Four wires leave a transformer coil, and a 45 N pull on any one, for a minute, must not reach its soldered joint. We need the part that clamps all four to the coil, 5,000 a year.

Datum is the coil's centre, with z up along its axis.

- The leads run upward at x = ±57.1, y = ±12 mm, on pads. Each is squeezed to 3.3 mm under its own 0.2 mm adhesive tape, which covers z = 11 to 30 mm.
- Below, the sleeved joints are 4.8 mm thick and end at z = 5 mm. The leads need 6 mm above them to come down onto the pads.
- The coil's papered sides are flat, at y = ±41.5 mm.
- The part may reach y = ±42 mm; an outer wrap and the core's steel lie beyond. It stays below z = 32 mm.
- The core's flux runs up through the coil and induces 1.07 V in any closed metal loop round it.
- It must stand class 130 heat and a varnish bake.

A band round the whole coil clamps four leads at once and needs no fixing point. It closes a loop round the flux, so a metal strap would be a shorted turn. I wind it from glass tape, which doesn't conduct and stands class 130 heat. It is wound tight in place, and the baked varnish bonds it.

The band is 19 mm wide, from z = 11 to 30 mm. That covers the lead tapes completely and leaves the 6 mm above the joints.

At each end of the coil it bows out in an arc that rests on both taped leads. The space under it there is 3.3 + 0.2 = 3.5 mm. A joint is 4.8 mm thick, so if a lead does slip, the joint stops at the band, but its solder then takes the pull.

Along the flat sides the band lies on the paper. At 0.2 mm thick it reaches y = 41.7 mm, inside the 42 mm limit. I haven't calculated the grip, so first samples get the 45 N pull.

The model, in FreeCAD:

```python
"""Lead anchor. Strain relief: a band of glass tape that clamps the four taped leads on their pads; the sleeved joints are too thick to pass under it.
Built about its own middle, which sits 20.5 mm above the coil's centre."""

from math import asin, cos, degrees

import FreeCAD as App
import Part
from FreeCAD import Vector

TONGUE = 44.4
STACK = 68  # gauged under pressure, to half a sheet
LINER_T = 0.3
TUBE_PLAY, WEDGE_GAP = 0.45, 0.5  # a flangeless tube with the EI bobbin's bore: 0.9 over the tongue, 1 over the stack
TUBE_R, TUBE_T = 0.8, 1.2
BARRIER_T = 0.6
COVER_T = 0.3
LAYER_PAPER, WIRE_ENAMEL = 0.13, 0.08  # a paper between two layers, and what enamel adds to a wire's diameter
BULGE = 1.05  # layers don't lie dead flat on the coil's sides
ANCHOR_T, ANCHOR_W, ANCHOR_BOW = 0.2, 19, 6.9
CORNER_X = STACK / 2 + WEDGE_GAP - TUBE_R
CORNER_Y = TONGUE / 2 + TUBE_PLAY - TUBE_R


def build(layers, wire):
    return BULGE * (layers * (wire + WIRE_ENAMEL) + (layers - 1) * LAYER_PAPER)


# outer faces of the coil in plan: their radii round the tube's corners
PRIMARY = TUBE_R + TUBE_T + build(layers=5, wire=1.29)  # 16 AWG
SECONDARY = PRIMARY + BARRIER_T + build(layers=4, wire=1.9)
COVER = SECONDARY + COVER_T
ANCHOR = COVER + LINER_T


def plan(r, bow):
    """All that lies inside a turn, from its radius round the tube's corners and how far it bows out at both noses."""
    side = CORNER_Y + r
    nose_r = r + (CORNER_Y**2 + bow**2) / (2 * bow)
    knee = asin(CORNER_Y / (nose_r - r))  # where a corner runs into the nose
    nose_x = CORNER_X - (nose_r - r) * cos(knee)
    a = degrees(knee)
    z = Vector(0, 0, 1)
    return Part.Face(Part.Wire([
        Part.makeCircle(nose_r, Vector(nose_x, 0, 0), z, -a, a),
        Part.makeCircle(r, Vector(CORNER_X, CORNER_Y, 0), z, a, 90),
        Part.makeLine(Vector(CORNER_X, side, 0), Vector(-CORNER_X, side, 0)),
        Part.makeCircle(r, Vector(-CORNER_X, CORNER_Y, 0), z, 90, 180 - a),
        Part.makeCircle(nose_r, Vector(-nose_x, 0, 0), z, 180 - a, 180 + a),
        Part.makeCircle(r, Vector(-CORNER_X, -CORNER_Y, 0), z, 180 + a, 270),
        Part.makeLine(Vector(-CORNER_X, -side, 0), Vector(CORNER_X, -side, 0)),
        Part.makeCircle(r, Vector(CORNER_X, -CORNER_Y, 0), z, 270, 360 - a),
    ]))


height = ANCHOR_W
inner = plan(ANCHOR, ANCHOR_BOW).extrude(Vector(0, 0, height))
outer = plan(ANCHOR + ANCHOR_T, ANCHOR_BOW).extrude(Vector(0, 0, height))

result = outer.cut(inner).translated(Vector(0, 0, -height / 2))
Part.show(result)
```
